Both ends of a measuring machine's beam need a closure that carries a sheet hood and a formed end cap, and keeps hands out of the belt drive at the right end. From the line where the beam's two sloping faces would meet, 20 mm ahead of its flat nose (y back, z up), the beam has solid metal for screws at (34, 0), (201, 105) and (195, -91). The hood's inside slopes at 30°, 62.5 mm off the beam's upper face, then runs level at z 173.5 and turns down at y 347.5. In front it turns down at y -0.5, and ends at z 53. The cap's three posts stand at (90, -15), (208, 155) and (320, -90). Through the right end pass a drive plate, y 225 to 235 and z 58 to 118; part of a belt wheel, y 236 to 248; two strands of a 12 mm belt at y 270, z 72 and 104; and the motor's cable with an air hose near (310, -42), the hose then turning back into the beam at (170, -40). That makes 400 ends a year.

The closure is flat, so it is laser-cut from 10 mm plate in 6061-T6. That thickness takes M4 threads in the edge, where the hood is screwed down, and in the face for the cap's posts. Three M6 screws hold the plate to the beam's end.

Without screw holes the plate couldn't be mounted or carry anything. It has three 6.6 mm holes at the beam's screw places, three M4 threads at the posts, and two M4 threads 8 mm deep in the middle of the edge for the hood: one at (81.3, 119.1), square to the slope, and one at (290, 173.5), straight down.

The outline follows the hood's slope and top, and reaches down to z -121 to shut off the space behind the beam.

The drive's openings are only a little larger than what passes. The drive plate and the wheel share a window of 28 x 70 mm. Each belt strand has its own slot of 16 x 12 mm, which leaves 2 mm at each edge of the belt. A 26 mm hole lets the cable and the hose out, and a 40 mm one lets the hose back in.

The post threads run right through, so one piece fits either end. At the left the belt's slots stay unused, and the window lets a key through to the screw that tensions the belt, at (230, 88). That is simpler than keeping a second part.

The part in FreeCAD (millimetres):

```python
"""Beam end plate."""

import math

import FreeCAD as App
import Part
from FreeCAD import Vector


def sin(degrees):
    return math.sin(math.radians(degrees))


def cos(degrees):
    return math.cos(math.radians(degrees))


def tan(degrees):
    return math.tan(math.radians(degrees))


SLOPE = 30
BEAM_NOSE = 20
BEAM_BACK = 225
HOOD_LIP, HOOD_OFF, HOOD_TOP, HOOD_BACK, HOOD_T = (-2, 53), 64, 175, 349, 1.5
END_PLATE_T = 10
X_TRAY_Z = -123
BELT_Z = 45
RUN_OUT = 3  # pitches of core hole under a blind thread


def outline(corners):
    """A face through corners (u, v, radius)."""
    points = [Vector(u, v, 0) for u, v, _ in corners]
    arcs = []
    for i, (_, _, radius) in enumerate(corners):
        corner = points[i]
        before = (points[i - 1] - corner).normalize()
        after = (points[(i + 1) % len(points)] - corner).normalize()
        half = math.degrees(before.getAngle(after)) / 2
        reach = radius / tan(half)
        middle = corner + (before + after).normalize() * (radius / sin(half) - radius)
        arcs.append(Part.Arc(corner + before * reach, middle, corner + after * reach))
    edges = []
    for i, arc in enumerate(arcs):
        edges.append(Part.LineSegment(arcs[i - 1].EndPoint, arc.StartPoint).toShape())
        edges.append(arc.toShape())
    return Part.Face(Part.Wire(edges))


def rect(u0, u1, v0, v1, radius=0):
    return [(u0, v0, radius), (u1, v0, radius), (u1, v1, radius), (u0, v1, radius)]


def holes(piece):
    """Cuts the holes that BORES lists."""
    tools = []
    for at, along, d, depth, kind, pitch in BORES:
        at, axis = Vector(*at), Vector(*along)
        over = 0 if 1 in map(abs, along) else 0.02  # a slanted hole breaks cleanly through its faces
        tools.append(Part.makeCylinder(d / 2, depth + 2 * over, at - axis * over, axis))
        if kind == "blind tap":
            floor = at + axis * depth
            tools.append(Part.makeCylinder((d - pitch) / 2, RUN_OUT * pitch, floor, axis))
    return piece.cut(tools)


def slope_z(y, off=0):
    """Height of the beam's upper slope at y, or of a plane that lies off it."""
    return y * tan(SLOPE) + off / cos(SLOPE)


def slope_y(z, off=0):
    return (abs(z) - off / cos(SLOPE)) / tan(SLOPE)


HOSE_WAY, LEAD_WAY = (170, -40), (310, -42)  # into the beam's lower cell; from the tray into the cap
BEAM_SCREWS, CAP_POSTS, HOOD_SCREWS_Y = [(34, 0), (201, 105), (195, -91)], [(90, -15), (208, 155), (320, -90)], (81.33, 290)
# Mouth, direction, diameter, depth, kind and pitch of each hole. Threads are drawn at their full diameter
BORES = [
    *[((y, z, 0), (0, 0, 1), 6.6, END_PLATE_T, "drill", 0) for y, z in BEAM_SCREWS],  # for M6
    *[((y, z, 0), (0, 0, 1), 4, END_PLATE_T, "tap", 0.7) for y, z in CAP_POSTS],
    # in the edge, for the hood: square to the slope, and straight down
    ((HOOD_SCREWS_Y[0], slope_z(HOOD_SCREWS_Y[0], HOOD_OFF - HOOD_T), END_PLATE_T / 2), (sin(SLOPE), -cos(SLOPE), 0), 4, 8, "blind tap", 0.7),
    ((HOOD_SCREWS_Y[1], HOOD_TOP - HOOD_T, END_PLATE_T / 2), (0, -1, 0), 4, 8, "blind tap", 0.7)]


def make_beam_end_plate():
    """It carries hood and cap, and shuts the X drive in: only the drive's plate and wheel, the belt and two leads pass.

    Drawn flat from the line where the beam's sloping faces would meet: x is the brief's y, y is its z, and z runs through the thickness.
    """
    under, top, back, bottom, nose, lip = HOOD_OFF - HOOD_T, HOOD_TOP - HOOD_T, HOOD_BACK - 4, X_TRAY_Z + 2, BEAM_NOSE + 2, HOOD_LIP[0] + 4
    corners = [(nose, -slope_z(nose), 5), (slope_y(bottom), bottom, 5), (back, bottom, 5), (back, top, 5), (slope_y(top, under), top, 10),
               (lip, slope_z(lip, under), 5), (lip, HOOD_LIP[1], 5), (nose, HOOD_LIP[1], 5)]
    belt_y = BEAM_BACK + BELT_Z
    windows = [rect(BEAM_BACK - 2, BEAM_BACK + 26, X_BELT_Z - 34, X_BELT_Z + 36, 2),
               *[rect(belt_y - 8, belt_y + 8, X_BELT_Z + strand - 6, X_BELT_Z + strand + 6, 2) for strand in (-16, 16)]]
    thickness = Vector(0, 0, END_PLATE_T)
    plate = outline(corners).extrude(thickness)
    plate = plate.cut([outline(window).extrude(thickness) for window in windows])
    plate = plate.cut([Part.makeCylinder(20, END_PLATE_T, Vector(*HOSE_WAY, 0)),
                       Part.makeCylinder(13, END_PLATE_T, Vector(*LEAD_WAY, 0))])
    return holes(plate)


X_BELT_Z = 88

result = make_beam_end_plate()
Part.show(result)
```
